Freight in a drone is strapped to this carrier outside, then lowered in through a roof hatch and pushed back against two battery packs. In mm: y = 0 is the carrier's rear face, forward is negative; z = 0 is the floor.

- Case up to 170 x 170 x 150. Proved for 10 kg: 200 N down at 2 g, about 900 N rearward in a hard landing.
- Two dovetail rails at x = ±61: foot 14, head 20, height 6. They start at y = -184 with a nose that widens from 4 to 20 over 27 mm, and run back past 0.
- M6 nuts under the floor at x = ±88, y = -210, for hand-turned screws 20 long under the head.
- Packs begin at y = 4.2; a foam strip 6 thick fills that gap.
- Hatch 256 x 260; tunnel 247 wide and 183 high.
- Two webbing straps, 25 x 1.2.
- 60 a year.

The underside needs dovetail slots, strap ways and ribs in one light tray, so I print it in nylon powder.

The deck is 220 x 230 mm, which passes the hatch flat. It is only 2.5 mm thick, on runners that make 10 mm in all along the rails and edges. Side ribs that reach 24 mm above the floor stiffen it.

The dovetail slots have 0.4 mm of play and flare to 44 mm over the last 20 mm, so the sled finds its rails without being aimed.

In a landing the load pushes rearward. A wall 3 mm thick stands there and reaches 50 mm above the floor. Once the foam strip is flat, the packs back it up, so it needn't hold 900 N alone; a drop test should confirm this.

Each strap passes two 4 x 28 mm slots and runs below the deck, just above the rails. Bosses of 20 mm, 10 high, leave 10 mm of each screw for floor and nut.

The model, in CadQuery:

```python
"""Payload sled. The load is strapped to it outside. It is lowered through the rear hatch and pushed back on the packs' rails until its wall's foam pad presses the packs home; two thumb screws
under the hatch hold it. The wall's back is at y = 0."""

import cadquery as cq

PACK_X = 61
DOVETAIL, DOVETAIL_PLAY, DOVETAIL_MOUTH = (14, 20, 6), 0.4, (44, 20)  # a pack rail's foot, head and height; the width and depth of the flare that finds it
SLED = (220, 230, 10)
SLED_DECK = 2.5
SLED_WALL = (3, 50)
SLED_RIB = (110, 24)
THUMB_SCREWS = (88, -210)
THUMB_BOSS = (20, 10)
STRAP, STRAP_X, STRAP_Y = (25, 1.2), 100, (-48, -138)  # from the sled's rear wall
FOOT_STUD = (6, 10)


def block(x0, x1, y0, y1, z0, z1):
    return cq.Workplane("XY", origin=(x0, y0, z0)).box(x1 - x0, y1 - y0, z1 - z0, centered=False)


def both(x, y):
    return [(x, y), (-x, y)]


def dovetail(length, play=0):
    """A pack rail's section, standing on z = 0."""
    foot, head, high = (size + play * k for size, k in zip(DOVETAIL, (2, 2, 1)))
    return (
        cq.Workplane("XZ")
        .polyline([(-foot / 2, 0), (foot / 2, 0), (head / 2, high - 1), (head / 2, high), (-head / 2, high), (-head / 2, high - 1)])
        .close()
        .extrude(length)
    )


def rail_slot(length):
    """What a pack or the sled leaves free for its rail, forward from its back at y = 0."""
    (wide, deep), head = DOVETAIL_MOUTH, DOVETAIL[1] + 2 * DOVETAIL_PLAY
    return (
        cq.Workplane("XY")
        .polyline([(-head / 2, -deep), (head / 2, -deep), (wide / 2, 0), (-wide / 2, 0)])
        .close()
        .extrude(DOVETAIL[2] + DOVETAIL_PLAY)
        .union(dovetail(length, DOVETAIL_PLAY))
    )


(width, length, thick), (wall, wall_high), (rib_x, rib_high), (boss, boss_high) = SLED, SLED_WALL, SLED_RIB, THUMB_BOSS
under, inner, wide, runner = thick - SLED_DECK, rib_x - wall, STRAP[0] + 3, DOVETAIL[1] / 2 + wall

strap_slots = (
    cq.Workplane("XY")
    .pushPoints([spot for y in STRAP_Y for spot in both(STRAP_X + 1, y)])
    .rect(4, wide)
    .extrude(thick)
    .edges("|Z")
    .fillet(1.5)
)
windows = (
    cq.Workplane("XY")
    .pushPoints([(0, sum(STRAP_Y) / 2), (0, -190)])
    .rect(84, 44)
    .extrude(thick)
    .edges("|Z")
    .fillet(14)
)
sled = block(-width / 2, width / 2, -length, 0, 0, thick).cut(strap_slots).cut(windows)

# Runners stay round the rails and along the edges; the straps pass under the deck, above the rails
for x0, x1 in [(runner - PACK_X, PACK_X - runner), (PACK_X + runner, inner), (-inner, -PACK_X - runner)]:
    sled = sled.cut(block(x0, x1, -length, -wall, 0, under))
for y in STRAP_Y:
    sled = sled.cut(block(-inner, inner, y - wide / 2, y + wide / 2, 0, under))

sled = (
    sled.union(block(-rib_x, rib_x, -wall, 0, thick, wall_high))
    .union(block(-rib_x, -inner, -length, 0, thick, rib_high))
    .union(block(inner, rib_x, -length, 0, thick, rib_high))
    .union(cq.Workplane("XY").pushPoints(both(*THUMB_SCREWS)).circle(boss / 2).extrude(boss_high))
)
for x in (PACK_X, -PACK_X):
    sled = sled.union(block(x - 26, x + 26, -DOVETAIL_MOUTH[1], 0, 0, under))
    sled = sled.cut(rail_slot(length).translate((x, 0, 0)))

result = sled.cut(cq.Workplane("XY").pushPoints(both(*THUMB_SCREWS)).circle((FOOT_STUD[0] + 0.6) / 2).extrude(boss_high))
```
